Air on either end of this piece drives it along a bore, and its teeth turn a pinion. Datum: the middle of its length, on its axis.

- Bore 14 mm. Travel is ±15.7 mm, plus 0.9 mm at each end.
- Pinion: module 1, 20 teeth, 20° pressure angle, profile shift +0.5, axis 12.5 mm from the bore's axis.
- The bore's wall is open near the pinion for 14 mm either side of mid-travel. Working seals must not reach that opening.
- Seals are U-cups 11 x 14 x 2 mm, one per end. Each end also has a plastic guide band, 2.45 mm wide with a 12 mm bore.
- An M8 stop bolt meets the end, 0.5 mm off axis, with up to 216 N.
- Outside switches sense two magnets, 4 x 2 mm.
- A 2 mm pin must hold its position and roll during assembly. The pin stands parallel to the pinion's axis, 14 mm from it across the bore and 7 mm along the bore, with the piece 15.7 mm from mid-travel on the same side.
- 0.7 MPa, dry air; 2,000 a year.

Seal position sets the length. At full travel the trailing seal is 16.6 mm nearer the opening. Its groove therefore starts 31.15 mm from the middle, which keeps it 14.55 mm from mid-travel at worst, 0.55 mm clear of the opening. With the groove and an end rim, the piece is 68.5 mm long.

The body is turned to 13.7 mm, so the guide bands run on the bore and the steel stays clear. The bands sit inboard of the seals. Between them a flat 53.8 mm long carries 15 tooth gaps, and the pitch line lies 2 mm from the axis to suit the shifted pinion.

420 stainless resists corrosion in a bore that is only greased once, and it hardens, which the teeth need. A cup in each end, 9.4 mm across and 1.5 mm deep, takes the whole 8 mm bolt despite its offset.

The back has two 4.1 mm pockets for the magnets, 9 mm either side of the middle. A 2.05 mm hole, 5 mm deep, takes the setting pin.

The part in CadQuery (millimetres):

```python
"""Rack piston. Along z about its middle, with its teeth toward -x."""

import math
import cadquery as cq

EDGE = 0.3  # broken edge
FIT = 0.05  # clearance all round a magnet in its pocket
RING_GROOVE = 2.15  # groove width for the U-cups, which are 2 high
U_CUP_DEPTH = 1.5
RACK_X = 12.5
RACK_BORE = 14
TIMING_X, TIMING_Y, TIMING_D, TIMING_DEPTH = 14, 7, 2.05, 5  # holes for the 2 mm setting pins that hold the racks while the pinion goes in
SWING = 180
MODULE, TEETH, PRESSURE_ANGLE, BACKLASH = 1, 20, 20, 0.06
SHIFT = 0.5  # the pinion's profile shift
PITCH_R = MODULE * TEETH / 2
HALF_TRAVEL = PITCH_R * math.radians(SWING) / 2
RACK_D, RACK_L, RACK_FLAT_L, RACK_FLAT_R, RACK_GAPS = 13.7, 68.5, 53.8, 0.5, 15
RACK_CUP_D, RACK_CUP_H = 9.4, 1.5  # the stop bolt meets the floor of this cup
RACK_BAND, RACK_SEAL = (12, 27.7, 2.65), (RACK_BORE - 2 * U_CUP_DEPTH, 31.15, RING_GROOVE)  # grooves: diameter, from the middle, width
MAGNET_D, MAGNET_H, MAGNET_AT, MAGNET_SUNK = 4, 2, 9, 0.5


def groove(size):
    """The room of an outside groove, given as diameter, height and width."""
    d, z, width = size
    return cq.Workplane("XY", origin=(0, 0, z)).circle(d / 2 + 5).circle(d / 2).extrude(width)


RACK_PITCH_X = PITCH_R + SHIFT * MODULE - RACK_X
RACK_TIMING = (TIMING_X - RACK_X, -RACK_D / 2, HALF_TRAVEL - TIMING_Y)

tip = RACK_PITCH_X - MODULE
slope = math.tan(math.radians(PRESSURE_ANGLE))
half = (math.pi * MODULE / 2 + BACKLASH) / 2

part = cq.Workplane("XY").cylinder(RACK_L, RACK_D / 2).faces("|Z").edges().chamfer(EDGE)
for size in (RACK_BAND, RACK_SEAL):
    room = groove(size)
    part = part.cut(room).cut(room.mirror("XY"))

flat = (
    cq.Workplane("XY")
    .box(RACK_D, 2 * RACK_D, RACK_FLAT_L)
    .edges("|Y")
    .fillet(RACK_FLAT_R)
    .translate((tip - RACK_D / 2, 0, 0))
)
part = part.cut(flat)

gap = (
    cq.Workplane("XZ")
    .polyline([(RACK_PITCH_X + deep, s * (half - deep * slope)) for deep, s in ((-MODULE, 1), (-MODULE, -1), (1.25 * MODULE, -1), (1.25 * MODULE, 1))])
    .close()
    .extrude(RACK_D, both=True)
)
for i in range(RACK_GAPS):
    part = part.cut(gap.translate((0, 0, (i - (RACK_GAPS - 1) / 2) * math.pi * MODULE)))

for end in (">Z", "<Z"):
    part = part.faces(end).workplane(origin=(0, 0, 0)).hole(RACK_CUP_D, RACK_CUP_H)

magnets = (
    cq.Workplane("YZ", origin=(RACK_D / 2, 0, 0))
    .pushPoints([(0, -MAGNET_AT), (0, MAGNET_AT)])
    .circle(MAGNET_D / 2 + FIT)
    .extrude(-(MAGNET_H + MAGNET_SUNK))
)
timing = cq.Workplane("XZ", origin=RACK_TIMING).circle(TIMING_D / 2).extrude(-TIMING_DEPTH)

result = part.cut(magnets).cut(timing)
```
